This is the bottom of a folding quadcopter's body; it houses the battery and carries both rear arms. x runs aft, z up from the ground.

- Battery: slides in from the tail to x = -24. It is 25 mm wide, z 15.7 to 33.9, with a 17.0 mm wide keel below z = 17.3. It must not enter upside down, and needs air. Its sprung barb, at x = 45.8, reaches down to z = 14.85 and needs a catch.
- Frame: closes the top at z = 34, with screw bosses at (-28.8, ±8.5) down to z = 31. Over each rear pivot a further boss bears on the arm's eye at z = 24.7, takes the post's tip in a 5.25 mm socket, and its screw from z = 25.6 up.
- Rear arms: pivot at (35.5, ±20.5). Their eyes, bore 5.25, span z 19.5 to 24.7. Open, the arms point 61° off the x axis; they fold 117.5° forward. Each root is 8 mm wide, with its underside at z = 18.0, and leaves the eye at 28.5° when open; a dog-leg 13 mm out brings the arm to 61°. A keyed washer and a 7 mm spring sit under each.
- Below the front: a circuit board with its top at z = 11.1, screwed at x = -19 and 1, y = ±7.2. Its lead comes up at x = -29.2. A belly cover, on the same screws, encloses the board and the front of this part as far as x = 11.1.
- The tail rests on the ground.

Worst load: 5 N upward, 74 mm out on one arm. We build 100,000 a year.

Bay, hinges and tail feet in one piece at this volume means an injection moulding, in ABS. The bay is an open-topped box with 1 mm walls, so the core simply lifts out.

Two rails, 17.2 mm apart, take the keel with 0.1 mm each side. They centre the pack and stop an inverted one. A cross wall at x = -24 ends its travel, and the barb hooks behind the tail wall, whose sill is at z = 15.6. Ahead of x = 10.5 the floor steps up from z = 10 to 14.2, which makes room for the board, and four bosses reach down to it. Five slots in a shallow pan let air in under the battery.

Each hinge post is 5.1 mm at its tip and rises from a well for the spring, with two funnelled slots for the washer's keys. The load gives 5 x 74 = 370 N mm. On a section 5.2 mm outside and 3.1 mm inside that is 31 MPa, under ABS's yield of about 40. Ribs beside the post stop the arm, open and folded. Corners along the bay's floors have 0.5 mm radii. Those in the hinge lugs are sharp, also at the posts' roots, where the spring leaves no room for a radius; the frame's boss, which holds the post's tip, relieves that root. The arm's moment enters 7.5 mm up a post that is fixed at its root and held 10.5 mm up, which leaves 370 x (1 - 3 x (3 / 10.5)²) / 2 = 140 N mm at the root. On 5.3 mm outside and 3.2 mm inside that is 11 MPa, and 33 MPa if the sharp corner trebles it, still under yield.

The model, in CadQuery:

```python
"""Lower shell. The battery bay, with the rear posts, the vented pan and the tail feet."""

import math
import cadquery as cq

WALL, DRAFT = 1.0, 0.8
COVE = WALL / 2  # radius in the inside corners of walls, and at the roots of ribs and bosses
SIDES = (-1, 1)


def polar(r, angle, about=(0, 0)):
    return about[0] + r * math.cos(math.radians(angle)), about[1] + r * math.sin(math.radians(angle))


def lean(height, draft=DRAFT):
    return abs(height) * math.tan(math.radians(draft))


SHELL_PILOT = 1.1
SHELL_CLEAR = 1.6
SHELL_SINK = 3.0
SHELL_BOSS = 3.4
ARM_W = 8
ARM_H = 10.4
ARM_JOG = 7
KNEE_X = 11
ROOT_TURN = math.degrees(math.atan2(ARM_JOG, KNEE_X))
ROOT_Z = 3.7
EYE_Z = 5.2
POST_TIP = 5.1
POST_DRAFT = 0.55
REAR = dict(x=35.5, y=20.5, z=14.3, heading=61, fold=117.5)
LUG_RIM, SEAT_Z, FOLDED_STOP_Z, DETENT_T, DETENT_D = 3.2, 3.65, 6, 0.8, 9.6
KEY_W = 1.2
SLOT_LEAD = 0.4
BUMP_H = 0.6
BUMP_R = 4.6
NOTCH_H = 0.55
FLANK_ANGLE = 35
NOTCHES = (-28, 93.5)
SPRING_D = 7
SPRING_L = 3.94
POST_Z = ARM_H + 0.9
# the washer's bumps snap into notches under the arm's eye; each notch lies past its stop by the lead, so that its flank presses the arm against the stop
lead = (NOTCHES[1] - NOTCHES[0] - REAR["fold"]) / 2
REAR["bumps"] = NOTCHES[0] + lead
REAR["washer"] = EYE_Z + NOTCH_H - lean(BUMP_R, lead) * math.tan(math.radians(FLANK_ANGLE)) - BUMP_H - DETENT_T
REAR["spring"] = REAR["washer"] - SPRING_L
VENT_W = 1.3
DECK_Z = 34
BODY_HALF = 18
TUB_SCREWS, TUB_JOINT_Z = [(-28.8, s * 8.5) for s in SIDES], 31
LOWER_LUG = [(26.8, 13), (26.8, 19.6, 1.5), (32, 25.7, 6), (39.3, 25.7, 6), (44.5, 19.6, 1.5), (44.5, 13)]
TUB_X0, TUB_X1, TUB_HALF, TUB_Z, TUB_STEP_X, TUB_FRONT_Z = -34.5, 47.5, 13.85, 10, 10.5, 14.2
SILL_Z, RAIL_Z, RAIL_Y = 15.6, 17.2, 8.6
PAN_X0, PAN_X1, PAN_HALF, PAN_Z, PAN_VENTS = 15, 33, 8.5, 8.8, (-5.6, -2.8, 0, 2.8, 5.6)
BELLY_SCREWS = [(x, s * 7.2) for x in (-19, 1) for s in SIDES]
VIDEO_Z = 10.3
VIDEO_T = 0.8
LEAD_X = -29.2
PACK_X0 = -24
SOCKET_Z = 25.2


def box(x0, x1, y0, y1, r=0):
    return [(x0, y0, r), (x1, y0, r), (x1, y1, r), (x0, y1, r)]


def sided(points, side):
    return [(p[0], side * p[1], *p[2:]) for p in points]


def inset(points, by):
    """An outline of corners (x, y) or (x, y, radius), moved inward."""
    spots = [cq.Vector(*p[:2]) for p in points]
    way = math.copysign(1, sum(a.cross(b).z for a, b in zip(spots, spots[1:] + spots[:1])))
    out = []
    for k, p in enumerate(spots):
        u, v = (p - spots[k - 1]).normalized(), (spots[(k + 1) % len(spots)] - p).normalized()
        q = p + cq.Vector(-u.y - v.y, u.x + v.x) * (way * by / (1 + u.dot(v)))
        r = points[k][2] if len(points[k]) > 2 else 0
        out.append((q.x, q.y, r and max(r - by * math.copysign(1, way * u.cross(v).z), 0.1)))
    return out


def sketch(points, z, on="XY"):
    plane = cq.Workplane(on).workplane(offset=z).plane
    spots = [plane.toWorldCoords(p[:2]) for p in points]
    wire = cq.Wire.makePolygon(spots, close=True)
    for p, spot in zip(points, spots):
        if len(p) > 2 and p[2]:
            corner = min(wire.Vertices(), key=lambda v: (v.Center() - spot).Length)
            wire = wire.fillet2D(p[2], [corner])
    return wire


def pad(points, z0, z1, draft=DRAFT, on="XY"):
    """The outline at z0, drawn to z1 and narrowing on the way."""
    if draft:
        ends = [sketch(points, z0, on), sketch(inset(points, lean(z1 - z0, draft)), z1, on)]
        return cq.Workplane(obj=cq.Solid.makeLoft(ends, True))
    return cq.Workplane(on).add(sketch(points, z0, on)).toPending().extrude(z1 - z0)


def peg(at, d, z0, z1, draft=DRAFT, tip=None):
    """A round of diameter d at z0, narrowing toward z1."""
    tip = d - 2 * lean(z1 - z0, draft) if tip is None else tip
    foot, way = cq.Vector(*at, z0), cq.Vector(0, 0, math.copysign(1, z1 - z0))
    if tip == d:
        return cq.Workplane(obj=cq.Solid.makeCylinder(d / 2, abs(z1 - z0), foot, way))
    return cq.Workplane(obj=cq.Solid.makeCone(d / 2, tip / 2, abs(z1 - z0), foot, way))


def cove(piece, z):
    """Rounds the sharp inside corners round the piece's level faces at height z."""
    solid, corners = piece.val(), []
    for floor in piece.faces("|Z").filter(lambda f: abs(f.Center().z - z) < 0.001).vals():
        up = floor.normalAt() * 0.05
        corners += [e for e in floor.Edges() if any(solid.isInside(e.positionAt(0.5) + up + e.tangentAt(0.5).cross(up) * s) for s in SIDES)]
    return piece.newObject(corners).fillet(COVE)


def screw_hole(at, z0, z1, pilot=SHELL_PILOT):
    """A cored pilot hole with its lead-in."""
    return peg(at, pilot, z0, z1, 0).union(peg(at, pilot + 0.4, z0, z0 + math.copysign(0.3, z1 - z0), tip=pilot - 0.1))


def sunk_hole(at, z0, seat, z1, sink=SHELL_SINK, clear=SHELL_CLEAR):
    return peg(at, sink, seat, z0, -0.6).union(peg(at, clear, seat, z1, 0))


def turned(points, angle, about=(0, 0), side=1):
    c, s = math.cos(math.radians(angle)), math.sin(math.radians(angle))
    return [(about[0] + p[0] * c - p[1] * s, side * (about[1] + p[0] * s + p[1] * c), *p[2:]) for p in points]


ALONG_Y = "XZ"  # sketches in (x, z); the offset runs toward -y
ALONG_X = "YZ"  # sketches in (y, z)


def hinge_frame(hinge, side, fold=0):
    """Puts an outline from the axes of an arm's root (along it, toward the dog-leg) on the body."""
    angle = hinge["heading"] - (ROOT_TURN - fold)
    return lambda points: turned(sided(points, -1), angle, (hinge["x"], hinge["y"]), side)


def hinge_post(body, hinge, side, underside):
    """The post with its screw hole, the well of the detent spring with two funnelled key slots, and the braced stops for the open and the folded arm"""
    at, z = (hinge["x"], side * hinge["y"]), hinge["z"]
    floor, root, face = z + hinge["spring"], z + hinge["spring"] - 0.3, ARM_W / 2 - lean(ROOT_Z, 0.6) - 0.03
    opened, folded = hinge_frame(hinge, side), hinge_frame(hinge, side, hinge["fold"])
    open_stop, folded_stop = opened(box(8.4, 10.6, face, face + 1.5)), folded(box(4.2, 6.4, -face - 1.5, -face))
    brace = [(44.4, TUB_HALF - 0.55), (45.7, TUB_HALF - 0.55), (45.7, 18.4), (46.9, 20.9), (45.2, 20.6), (44.4, 19)]
    body = body.union(pad(sided(brace, side), root, z + ARM_H - 0.5, 0.6))
    body = body.union(pad(sided(box(26.9, 28.2, TUB_HALF - 0.55, 19.9), side), root, z + FOLDED_STOP_Z, 0.6))
    body = body.union(peg(at, DETENT_D + 2 * lean(SEAT_Z), root, z + SEAT_Z))
    body = body.cut(peg(at, SPRING_D + 0.55, z + SEAT_Z, floor))
    half, mouth = KEY_W / 2 + 0.06, SEAT_Z - SLOT_LEAD
    slot = [(half - lean(SEAT_Z, 0.6), hinge["spring"]), (half, mouth), (half + SLOT_LEAD, SEAT_Z)]
    bumps = side * (hinge["heading"] - hinge["bumps"])
    across = cq.Plane(origin=(*at, z), xDir=(*polar(1, bumps), 0), normal=(*polar(1, bumps - 90), 0))
    body = body.cut(pad(slot + [(-u, v) for u, v in slot[::-1]], -5.2, 5.2, 0, across))
    body = body.union(peg(at, POST_TIP + 2 * lean(z + POST_Z - floor, POST_DRAFT), root, z + POST_Z - 0.3, tip=POST_TIP))
    body = body.union(peg(at, POST_TIP, z + POST_Z - 0.3, z + POST_Z, tip=POST_TIP - 0.6))
    body = body.cut(sunk_hole(at, underside, z + POST_Z - 1.2, z + POST_Z))
    body = body.union(pad(open_stop, root, z + ARM_H - 0.5, 0.6))
    return body.union(pad(folded_stop, root, z + FOLDED_STOP_Z, 0.6))


def tub_outline():
    return box(TUB_X0, TUB_X1, -TUB_HALF, TUB_HALF, 1.5)


lug_z, lug_top = REAR["z"] + REAR["spring"] - WALL, REAR["z"] + LUG_RIM

tub = pad(tub_outline(), DECK_Z, TUB_Z).faces("<Z").edges().chamfer(0.6)
tub = tub.cut(pad([(-40, 5), (TUB_STEP_X + 0.2, 5), (TUB_STEP_X, TUB_FRONT_Z), (-40, TUB_FRONT_Z)], -20, 20, 0, ALONG_Y))
tub = tub.union(pad(box(PAN_X0, PAN_X1, -PAN_HALF, PAN_HALF, 1), TUB_Z, PAN_Z, 15))
for s in SIDES:
    tub = tub.union(pad(sided(box(11.2, 17.5, 13, 15.4), s), DECK_Z, TUB_Z + 0.8))
    tub = tub.union(
        pad(sided(box(12.2, 16.4, 14.5, BODY_HALF), s), DECK_Z, 22.5)
        .intersect(pad([(s * 14, 36), (s * 19, 36), (s * 19, 25.8), (s * 14, 22.1)], 10, 20, 0, ALONG_X))
    )
    tub = tub.union(pad(sided(LOWER_LUG, s), lug_top, lug_z))
    # the posts beside the battery's mouth narrow upward
    tub = tub.union(
        pad(inset(tub_outline(), -0.25), RAIL_Z - 0.6, DECK_Z, 0.6)
        .intersect(pad(sided(box(43, 50, 12, 16), s), TUB_Z, DECK_Z, 0))
    )
    foot = [sketch(sided(box(36.4, 46.8, 9.8, 13.1, 0.6), s), TUB_Z + 0.5), sketch(sided(box(40.6, 46.4, 10, 12.2, 0.6), s), 0)]
    tub = tub.union(cq.Workplane(obj=cq.Solid.makeLoft(foot, True)))

bay = pad(inset(tub_outline(), WALL), DECK_Z, TUB_Z + WALL)
bay = bay.cut(pad([(-40, 5), (TUB_STEP_X + WALL + 0.2, 5), (TUB_STEP_X + WALL, TUB_FRONT_Z + WALL), (-40, TUB_FRONT_Z + WALL)], -20, 20, 0, ALONG_Y))
for s in SIDES:  # rails that carry and centre the battery
    bay = bay.cut(pad(sided(box(PACK_X0 - 0.5, TUB_X1, RAIL_Y, RAIL_Y + WALL), s), RAIL_Z, TUB_Z, -0.5))
tub = tub.cut(bay)

tub = tub.cut(pad(box(PAN_X0 + WALL, PAN_X1 - WALL, WALL - PAN_HALF, PAN_HALF - WALL), TUB_Z + WALL, PAN_Z + WALL, 8))
tub = tub.union(pad(box(PACK_X0 - 1.2, PACK_X0, TUB_SCREWS[0][1] - 0.4, TUB_SCREWS[1][1] + 0.4), TUB_FRONT_Z + 0.5, SOCKET_Z, 0.5))  # stops the battery and keeps the lead away from it
for at in TUB_SCREWS:
    tub = tub.union(peg(at, 5.3, TUB_FRONT_Z + 0.5, TUB_JOINT_Z, 0.6))
    tub = tub.union(pad(box(at[0], PACK_X0 - 0.3, at[1] - 0.5, at[1] + 0.5), TUB_FRONT_Z + 0.5, 22, 0.5))
for at in BELLY_SCREWS:
    tub = tub.union(peg(at, SHELL_BOSS, TUB_FRONT_Z + 0.5, VIDEO_Z + VIDEO_T))
for z in (PAN_Z + WALL, TUB_Z + WALL, lug_z, TUB_FRONT_Z, TUB_FRONT_Z + WALL):
    tub = cove(tub, z)

for y in PAN_VENTS:
    tub = tub.cut(pad(box(PAN_X0 + 2, PAN_X1 - 2, y - VENT_W / 2, y + VENT_W / 2), PAN_Z, TUB_Z + WALL, 0))
tub = tub.cut(pad(box(40, 45.8, -5.8, 5.8, 1), TUB_Z, TUB_Z + WALL + COVE, 0))
tub = tub.cut(pad(box(44.6, 50, -12.75, 12.75), DECK_Z + 1, RAIL_Z, 0.6))  # the battery's mouth
tub = tub.cut(pad(box(44.6, 50, -RAIL_Y - 0.05, RAIL_Y + 0.05), RAIL_Z, SILL_Z, 0.6))
tub = tub.cut(pad(box(PACK_X0 + 0.2, 50, -RAIL_Y - 0.35, RAIL_Y + 0.35), RAIL_Z, RAIL_Z - 0.5, 45))  # the rails' edges clear the root of the keel
tub = tub.cut(pad(box(LEAD_X - 3, LEAD_X + 3, -4.8, 4.8, 1), TUB_FRONT_Z, TUB_FRONT_Z + WALL, 0))  # for the belly's lead and its plug
for s in SIDES:
    tub = tub.cut(pad(sided(box(13.3, 15.3, 14.2, 16.9), s), DECK_Z, 25.5))
    tub = tub.cut(pad(sided(box(27.2, 44.1, 12, 16), s), DECK_Z + 1, lug_top, 0.6))
    tub = tub.cut(pad(sided(inset(LOWER_LUG, WALL)[1:-1] + [(43.5, 14), (27.8, 14)], s), lug_top, lug_z + WALL))
    tub = hinge_post(tub, REAR, s, lug_z)
for at in TUB_SCREWS:
    tub = tub.cut(sunk_hole(at, TUB_FRONT_Z, TUB_JOINT_Z - WALL, TUB_JOINT_Z))
for at in BELLY_SCREWS:
    tub = tub.cut(screw_hole(at, VIDEO_Z + VIDEO_T, TUB_FRONT_Z + WALL))

result = tub
```
